Seal the lid of a robot joint against dust and splashes, IP54. The lid is opened now and then for service.

- The housing offers a ledge from radius 55.5 to 56.8 mm. At four places, 90° apart, a screw boss of 2.6 mm radius stands inward from it, centred at radius 53.3 mm.
- The lid's flange covers radius 46.3 to 56.5 mm and comes to rest 1.0 mm above the ledge.
- It rests on four feet, 3.0 mm wide, which lie from radius 54.1 mm outward at the bosses. An M2.5 screw passes beside each foot, at radius 53.3 mm.
- Water that follows a screw down must stay outside the seal.
- We need 6,000 a year.

A flat ring of closed-cell foam, cut on a steel-rule die, suits a plain gap and light screws. At 1.5 mm thick it is squeezed by a third in the 1.0 mm gap; the lid's feet set that squeeze.

The outside is 113.4 mm across, just inside the ledge's wall. The inside is 94 mm, nearly as wide as the lid's flange. A ring as narrow as the ledge would be hard to lay in place.

Four notches, 3.2 mm wide and open to the outside, clear the feet and screws. They end at radius 51.7 mm, so the foam passes inside each screw and still bears on the last 1.0 mm of the boss. On the ledge it is squeezed over a width of about 1.0 mm, as far as the lid reaches. These narrow lands are the weak point, so the ring must be laid in carefully.

CAD program (build123d, mm):

```python
"""Large lid gasket."""

from collections import namedtuple
from functools import cache
from build123d import *

JOINT = dict(
    name=("Large", "Small"),
    radius=(58, 39),
    port=(65, 47),  # the axis to the port's face
    port_z=(73, 55),
    end=(133.5, 96.5),
    blend=(14, 10),  # half the width of the blend on the flanks
    rim_r=(48, 30.5),
    rim_h=(3, 2.8),
    rim_circle=(53.3, 34.3),
    # inside of the housing
    room_r=(55.5, 36.6),
    rib_blend=(2, 1.6),
    port_floor=(30, 24),
    web=((49, 54), (33, 37)),
    pilot_r=(46, 29),
    mount_circle=(50, 32),
    mount_angles=((15, 75, 105, 165, 195, 255, 285, 345), (22.5, 112.5, 157.5, 202.5, 292.5, 337.5)),
    dowel_angles=((45, 225), (62, 242)),
    dowel_depth=(3.5, 4),
    # output flange
    flange_r=(55, 36),
    flange_t=(6, 4),
    spigot_r=(47.5, 29.5),
    spigot_h=(2.5, 2),
    bolt=(4, 3),
    bolts=(12, 8),
    bolt_circle=(51, 32),
    bolt_start=(15, 0),
    bolt_grip=(7, 6),
    clock_angle=(0, 22.5),
    keeper=(3, 2),
    keeper_length=(12, 10),
    keeper_start=(90, 112.5),
    tube_r=(10, 6),
    # hat-type strain wave units with their output bearings, sizes 25 and 14
    gear_r=(55, 35),
    brim_r=(46, 28),
    brim_z=(10, 7),
    race_r=(44, 26),
    race_z=(28, 19),
    roller=(3.5, 2.5),
    cup_r=(30.6, 17.3),
    spline_r=(42.5, 25),
    spline_circle=(37.5, 22),
    gear_z=(41, 27),
    spline_ring=((66, 1), (38, 0.6)),  # the O-ring in each face: bore, cord
    gear_screw=((25, 9.5), (16, 6.5)),  # length, depth of its thread
    cam_circle=(16.5, 10),
    cam_screw=((8, 4.5), (6, 3.7)),  # length, grip
    # gear adapter
    adapter=((37, 46), (24, 30.5)),
    nose_r=(31.5, 17.75),  # its bore passes the wave generator, and centres the motor
    scallop=((17, 5.2), (10.5, 3.2)),  # width, corner
    carrier_screws=((50.5, (135, 315)), (32, (72.5, 252.5))),  # radius, angles; they hold the motor on until the mounting screws do
    # motor
    shaft_bore=(10.75, 6.5),
    collar_r=(21, 12.5),
    seal=((26, 4), (15.5, 3)),  # outer radius, width
    inner_seal=((13, 4), (8, 3)),  # the same, in the shaft's bore
    front_bearing=((35, 47, 7), (20, 27, 4)),
    rear_bearing=((30, 42, 7), (17, 26, 5)),
    tube_bearing=((20, 27, 4), (12, 18, 4)),
    seat_band=(0.016, 0.014),  # the rotor bearings' seats may be so much smaller than drawn, and no larger
    preload=(150, 50),  # newtons; the wave generator thrusts with 120 and 40 at peak torque
    wall_z=(54, 35.5),
    rotor_bore=(17, 9.5),
    magnet_r=(26, 15),
    magnet_t=(3, 2),
    poles=(16, 14),
    slots=(18, 12),
    stator_r=(42.5, 26),
    stack=((60, 76), (40, 48)),
    winding=(5, 4),
    shield=((82, 91), (52.5, 60)),
    shield_r=(43, 26.3),
    fixing=(3, 2.5),  # screws of shield, brake and board
    # brake, encoders and board
    brake_r=(42, 26),
    brake_z=(104, 72),
    brake_circle=(37, 22),
    hub_r=(14.5, 8.25),
    flats=(13.7, 7.7),  # from the axis
    ring_bore=(12.5, 7.5),
    ring_r=(24.5, 16.5),
    ring_hub=(5, 3.1),
    standoff=(15, 14),
    board_r=(52, 34),
    notch_r=(45, 28),
    relief=((13, 12, 6), (9, 8, 5)),  # the board's hole passes the bus plugs: diameter, across flats, length of its strain relief
    leads=((66, 34, 37), (52, 30, 28)),  # free lengths: motor, brake, read head
    wall_tails=((27, 31), (22,)),  # free lengths of the bus: from each plug to the tie
    bore_tails=((31, 39), (50, 50)),  # from each plug to the strain relief
    bore_loop=(((0, 7, 10),), ((-7, 1, 5), (-8, -7, 6), (-1, -8, 7.5))),  # the way there, over the board
    bus=(171, 126),  # from a tie through the next bore to its strain relief
    bore_plugs=(((0, 40.5, 180), (12, 30, 0)), ((1.3, 26, 270), (-6.6, 26.5, 0))),  # power and signal sockets that face the bore: x, y, turn
    plug_r=((22, 21.5, 34), (13, 17, 18)),  # the other sockets: facing the wall, motor, brake and encoder
    torque=((87, 150), (10, 28)),  # the gear's rating, and the controller's limit
)
Joint = namedtuple("Joint", JOINT)
LARGE, SMALL = (Joint(*sizes) for sizes in zip(*JOINT.values()))
GASKET_T, GASKET_NOTCH = 1.5, 3.2  # the foam is squeezed by a third


def lid_seat_r(j):
    return j.radius - 1.2


def gasket_radii(j):
    return j.rim_r - 1, lid_seat_r(j) - 0.1


@cache
def make_lid_gasket(j):
    """Closed-cell foam under the lid's flange; it passes inside the screws."""
    with BuildPart() as gasket:
        with BuildSketch():
            Circle(gasket_radii(j)[1])
            Circle(gasket_radii(j)[0], mode=Mode.SUBTRACT)
            with PolarLocations(j.rim_circle + 2, 4, 45):
                SlotCenterToCenter(4, GASKET_NOTCH, mode=Mode.SUBTRACT)
        extrude(amount=GASKET_T)
    return gasket.part


result = make_lid_gasket(LARGE)
```
